Between a robot's tool flange and its gripper plate sits a spacer that also carries two sensor amplifiers. Twelve a year are needed. Datum: flange face, z = 0, on the quill's axis.

- Above: ISO 9409-1-50-4-M6 face with a 31.5 mm recess 6 deep, four M6 threads 12 deep on a 50 circle at 45 degrees, and a 6 mm pin at (0, 25) standing 6 out.
- Below: gripper plate 56 × 76 at z = -86. Four M5 screws at (±22, ±30) enter 13; two 4 mm pins at (10, 30) and (-10, -30) stand 5 out.
- One amplifier, 80 high and 24 wide, on each y side at y = ±40. M4 screws 30 above and below mid-height enter 6.
- Hoses and leads come down the axis; the amplifiers' leads join them.
- Loads: 700 N along the axis, 12 N m about it. The lift carries its weight, so keep it light.

The faces above and below fix the height at 86 mm, and the amplifiers want flat sides, so this is a rectangular block, 55 × 80 mm. I saw it from 6061 bar and mill it. It weighs about 0.84 kg; in steel it would be 2.4 kg for the lift to carry.

A 31.46 mm spigot, 5 mm high, centres it in the flange's recess without touching the bottom, and the pin clocks it. The M6 screws go in from below through 11 mm counterbores 46 mm deep. That leaves 40 mm to clamp, so ordinary 50 mm screws reach 10 mm into the flange. The counterbores keep 4.3 mm of wall to the sides.

The torque is small: 12 N m over four screws at 25 mm radius is 120 N each. A 25 mm bore takes hoses and leads, and a 9 mm cross hole brings in the amplifiers' leads. The block is anodised black.

CAD program (CadQuery, mm):

```python
"""Adapter."""

import cadquery as cq

CLEAR = {3: 3.4, 4: 4.5, 5: 5.5, 6: 6.6, 8: 9, 10: 11, 12: 13.5}
CAP_HEAD = {3: 5.5, 4: 7, 5: 8.5, 6: 10, 8: 13, 10: 16, 12: 18}
SLIP = 0.03
ADAPTER = (55, 80, 86)
TOOL_PLATE = (56, 76, 22)
FLANGE_SCREWS, FLANGE_PILOT, FLANGE_PIN, FLANGE_DOWEL = (50, 4, 45), (31.5, 6), (0, 25), (6, 12)  # ISO 9409-1-50-4-M6
ADAPTER_SCREWS = (44, 60)
ADAPTER_SEAT = 40
HAND_PINS, HAND_DOWEL = [(10, 30), (-10, -30)], (4, 32)  # through the tool plate into adapter and gripper
HAND_DOWEL_OUT = (HAND_DOWEL[1] - TOOL_PLATE[2]) / 2
SENSOR_BOX_SCREWS = 60
LEAD_IN = 0.5


def dowel_hole(d, start, way, depth):
    """Blind and reamed; it ends in the drill's point."""
    return (
        cq.Workplane("XZ")
        .polyline([
            (0, 0),
            (d / 2, 0),
            (d / 2, way * depth),
            (0.44 * d, way * depth),
            (0, way * (depth + 0.26 * d)),
        ])
        .close()
        .revolve(360, (0, 0, 0), (0, 1, 0))
        .translate(start)
    )


ADAPTER_SPIGOT = (FLANGE_PILOT[0] - 0.04, FLANGE_PILOT[1] - 1)

y, high = ADAPTER[1] / 2, ADAPTER[2]
pcd, count, first = FLANGE_SCREWS
bottom = cq.Workplane("XY", origin=(0, 0, -high))

spigot = (
    cq.Workplane("XY")
    .circle(ADAPTER_SPIGOT[0] / 2)
    .extrude(ADAPTER_SPIGOT[1])
    .faces(">Z")
    .edges()
    .chamfer(LEAD_IN)
)

adapter = (
    bottom.box(*ADAPTER, centered=(True, True, False))
    .union(spigot)
    .copyWorkplane(bottom)
    .circle(12.5)
    .cutBlind(high + ADAPTER_SPIGOT[1])
    .copyWorkplane(bottom)
    .polarArray(pcd / 2, first, 360, count)
    .circle(CLEAR[6] / 2)
    .cutBlind(high)
    .copyWorkplane(bottom)
    .polarArray(pcd / 2, first, 360, count)
    .circle((CAP_HEAD[6] + 1) / 2)
    .cutBlind(high - ADAPTER_SEAT)
    .copyWorkplane(bottom)
    .rarray(*ADAPTER_SCREWS, 2, 2)
    .circle(5 / 2)
    .cutBlind(15)
)

adapter = adapter.cut(dowel_hole(FLANGE_DOWEL[0] + SLIP, (*FLANGE_PIN, 0), -1, FLANGE_DOWEL[1] / 2 + 1))
for pin in HAND_PINS:
    adapter = adapter.cut(dowel_hole(HAND_DOWEL[0] + SLIP, (*pin, -high), 1, HAND_DOWEL_OUT + 1))

# for the sensors' leads
adapter = adapter.cut(cq.Workplane("XZ", origin=(0, 0, -high / 2)).circle(9 / 2).extrude(y, both=True))
for side in (1, -1):
    adapter = adapter.cut(
        cq.Workplane("XZ", origin=(0, side * y, -high / 2))
        .rarray(1, SENSOR_BOX_SCREWS, 1, 2)
        .circle(4 / 2)
        .extrude(side * 9)
    )

result = adapter
```
